- One long side of a small rover's hull; carries two wheels. 100 a year.
- Datum: x from the hull's middle, z from the ground, in mm.
- Axle housings: 79.9 spigots and 120 flanges at (±272.5, 180), each with four M8 on a 100 circle at 45°. A motor fixed further inside drives one axle, so its seat must line up.
- Belly pan, 3 thick: underside at z 105 out to x ±315, then rising to (±419, 219). Tabs 30 wide at x ±250.
- End covers' inner faces run (±418, 223), (±418, 309), (±327, 398), with a seal squeezed to 2.
- M5 screws from outside at (±338, 349), (±398, 270), (±398, 238), (±230, 347); M4 for the outer skin at (±260, 388); M6 at (−15, 123).
- A chain idler's M10 screw is set anywhere from z 224 to 270 at x −15. It clamps a slide, 40 wide and 144 high, that lies centred on it against the plate's inside.
- Chain pull between the axles: 6 kN, 34.5 inside the plate's outer face. Rain and mud.

The plate has to tie two axles together and close the hull, so one flat sheet does both. I take 4 mm S235, laser cut and welded to the pan.

The outline follows the pan's underside, then stays 2 mm inside the covers for their seal. That makes it 832 × 293 mm. Two notches, 30.6 mm wide, take the pan's tabs and locate the plate for welding.

Welding would pull finished seats out of line with the motor. The 80 mm seats and their 9 mm bolt holes are therefore cut afterwards, in the motor seat's set-up. The chain's 6 kN presses on a seat with 6,000 / (80 × 4) = 19 MPa. Bending is far worse: the chain pulls 32.5 mm inside the sheet's middle, which makes 195 N m, and beside the stiff 120 mm flange that gives up to 3 × 195,000 / (π × 60 × 4²) = 194 MPa. S235 yields at 235, so the plate holds the full pull, but with little to spare.

The M5 screws get 6 mm holes, drilled after welding. The skin's M4 threads are cut straight into the plate. An 11 mm slot lets the idler's screw slide and be tightened from outside. The slot is 57 mm long, and the idler's slide covers it from inside at every setting.

Bare S235 would rust, so the welded hull is painted after machining, with the 80 mm seats and the M4 threads masked.

The part in CadQuery (millimetres):

```python
"""Side plate, drawn flat: y is the height above the ground (the brief's z), and the outer face lies on z = 0."""

from math import atan2, cos, degrees, radians, sin, tan
import cadquery as cq

CLEAR = {3: 3.4, 4: 4.5, 5: 5.5, 6: 6.6, 8: 9.0, 10: 11.0}
COARSE = {4: 5.0, 5: 6.0, 6: 7.0}  # screw holes in bent and welded sheet
SHEET_PLAY = 0.3  # a side, round a tab in its notch
SEAL_GAP = 2
SIDE_T = 4
PAN_T = 3
SKIN_T = 2
FLOOR_Z, FLOOR_X = 105, 315
NOSE_X, CHIN_Z, NOSE_Z = 420, 220, 310
BOX_X = 330
KNEE_Z = 398
SLOPE = degrees(atan2(KNEE_Z - NOSE_Z, NOSE_X - BOX_X))
COVER_SCREWS = [(338, 349), (398, 270), (398, 238)]
TAB = 30
PAN_TAB_X = 250
TRAY_SIDE_SCREWS = [(-230, 347), (230, 347)]
SKIRT_SCREWS = [(-260, 388), (260, 388)]
WHEELBASE = 545
TYRE_R = 180
AXLE_X = WHEELBASE / 2
PILOT_R = 40
FLANGE_CIRCLE = 50
GUIDE_X = -15
GUIDE_Z = 123
IDLER_SLOT = (224, 270)

AXLES = [(-AXLE_X, TYRE_R), (AXLE_X, TYRE_R)]


def both_ends(points):
    return [(s * u, v) for u, v in points for s in (-1, 1)]


def flange_bolts(x, y):
    return [
        (x + FLANGE_CIRCLE * cos(radians(a)), y + FLANGE_CIRCLE * sin(radians(a)))
        for a in (45, 135, 225, 315)
    ]


def symmetric(*half):
    return [*half, *[(-x, y) for x, y in half[::-1]]]


def nose_line(inset, foot, top):
    """The nose's outline between two heights, so far inside a cover's outer face."""
    x, z = NOSE_X - inset, NOSE_Z - inset * tan(radians(45 - SLOPE / 2))
    return [(x, foot), (x, z), (x - (top - z) / tan(radians(SLOPE)), top)]


inset = SKIN_T + SEAL_GAP
nose = nose_line(inset, CHIN_Z - inset * (CHIN_Z - FLOOR_Z) / (NOSE_X - FLOOR_X), KNEE_Z)

plate = (
    cq.Workplane("XY")
    .polyline(symmetric((FLOOR_X, FLOOR_Z), *nose))
    .close()
    .extrude(-SIDE_T)
)
plate = plate.edges("|Z").edges("not <Y").fillet(4)
plate = plate.edges("|Z").edges("<Y").fillet(2 * PAN_T)

plate = (
    plate.faces(">Z")
    .workplane(origin=(0, 0, 0))
    .pushPoints(both_ends([(PAN_TAB_X, FLOOR_Z)]))
    .rect(TAB + 2 * SHEET_PLAY, 2 * PAN_T)
    .cutBlind(-SIDE_T)
    .pushPoints(AXLES)
    .hole(2 * PILOT_R)
    .pushPoints([bolt for axle in AXLES for bolt in flange_bolts(*axle)])
    .hole(CLEAR[8])
    .pushPoints(both_ends(COVER_SCREWS) + TRAY_SIDE_SCREWS)
    .hole(COARSE[5])
    .pushPoints([(GUIDE_X, GUIDE_Z)])
    .hole(CLEAR[6])
    .pushPoints([(GUIDE_X, sum(IDLER_SLOT) / 2)])
    .slot2D(IDLER_SLOT[1] - IDLER_SLOT[0] + CLEAR[10], CLEAR[10], 90)
    .cutBlind(-SIDE_T)
    .pushPoints(SKIRT_SCREWS)
    .hole(4)
)

result = plate
```
